The dose on our bottle-top hand pump is set by sliding a knob along a slot in a tubular sleeve. This piece sits between knob and sleeve and shows the dose on the scale left of the slot.

Datum: the M3 clamp screw's axis, on the slot's centreline; y runs up the slot.

- Sleeve: outside radius 29.2 to 30.3 mm along the slot, wall 2.3 mm, slot 5 mm wide.
- Scale: marks 1.86 mm apart, starting 7.2 mm left of the centreline, the shortest 3 mm long. The dose is read at y = 7.5 mm.
- Knob: flat foot, 13.5 mm across.
- Stop segment, clamped against the sleeve's inner face: its 2.4 mm dowel, at y = -4.55 mm, stands 1.1 mm out of the slot.

Tightening the knob drags on this piece with up to 140 N mm, and it must not turn. It sees solvent splashes and steam at 121 °C. We need 8,000 a year.

The piece has to pass the clamp force to the sleeve, stay square to the scale and give a clear reading edge. It is moulded in PP, which stands the steam and splashes.

The body is a 15 mm disc, so the whole 13.5 mm knob foot bears on it. It is 2 mm thick at the centre. The underside is hollowed to a 30.5 mm radius, just over the sleeve's largest, so it always bears beside the slot and never rides on its outer edges.

A 4.9 mm peg, 4.5 mm above the screw, runs in the slot. With the dowel's hole below, it resists the knob's drag: 140/9.05 = 15 N on each. The peg is 1.8 mm long in a 2.3 mm wall, so it stops short of the segment and takes no clamp force. The dowel's hole is blind and leaves the knob's seat whole.

At the left a tip reaches 8.6 mm from the axis. Its straight top edge lies at y = 7.5 mm, and 1.6 mm of the shortest mark still shows beyond it.

The model, in build123d:

```python
"""Pointer."""

from build123d import *

CUT = Mode.SUBTRACT
PLAY = 0.4  # on the diameter, between mouldings
SLEEVE_D = 61
SLOT_W = 5
POINTER_R, POINTER_TIP, POINTER_T = 7.5, 8.6, 2
SEGMENT_UP = 4.5
SEGMENT_DOWN = 7
KEY_H = 1.8
KEY_D, DOWEL_D, DOWEL_H = SLOT_W - PLAY / 4, 2.4, 1.1
KEY = Plane((0, KEY_D / 2 - SEGMENT_DOWN, 0))
SCREW_D = 3
UP = (Align.CENTER, Align.CENTER, Align.MIN)


def rod(d, start, end, plane=Plane.XY, d_end=None, mode=Mode.ADD):
    """A cylinder or cone along the plane's normal."""
    with Locations(plane.offset(start)):
        if d_end is None:
            return Cylinder(d / 2, end - start, align=UP, mode=mode)
        return Cone(d / 2, d_end / 2, end - start, align=UP, mode=mode)


def saddle(r, z):
    """The plane of a cylinder along the slot, of radius r, whose crest lies at z."""
    return Plane((0, 0, z - r), x_dir=(1, 0, 0), z_dir=(0, 1, 0))


r = SLEEVE_D / 2
with BuildPart() as pointer:
    with BuildSketch(Plane.XY.offset(POINTER_T)):
        Circle(POINTER_R)
        Polygon((0, 0), (0, POINTER_R), (-POINTER_TIP, POINTER_R), (-POINTER_TIP, POINTER_R - 0.5), (-POINTER_R, POINTER_R - 2.5), (-POINTER_R, 0), align=None)
    extrude(amount=-2 * POINTER_T)
    rod(2 * r, -r, r, saddle(r, 0), mode=CUT)
    rod(KEY_D, -KEY_H, 1, Plane((0, SEGMENT_UP, 0)))
    rod(DOWEL_D + PLAY / 4, -1, DOWEL_H + 0.2, KEY, mode=CUT)
    rod(SCREW_D + PLAY, -KEY_H, POINTER_T, mode=CUT)

result = pointer.part
```
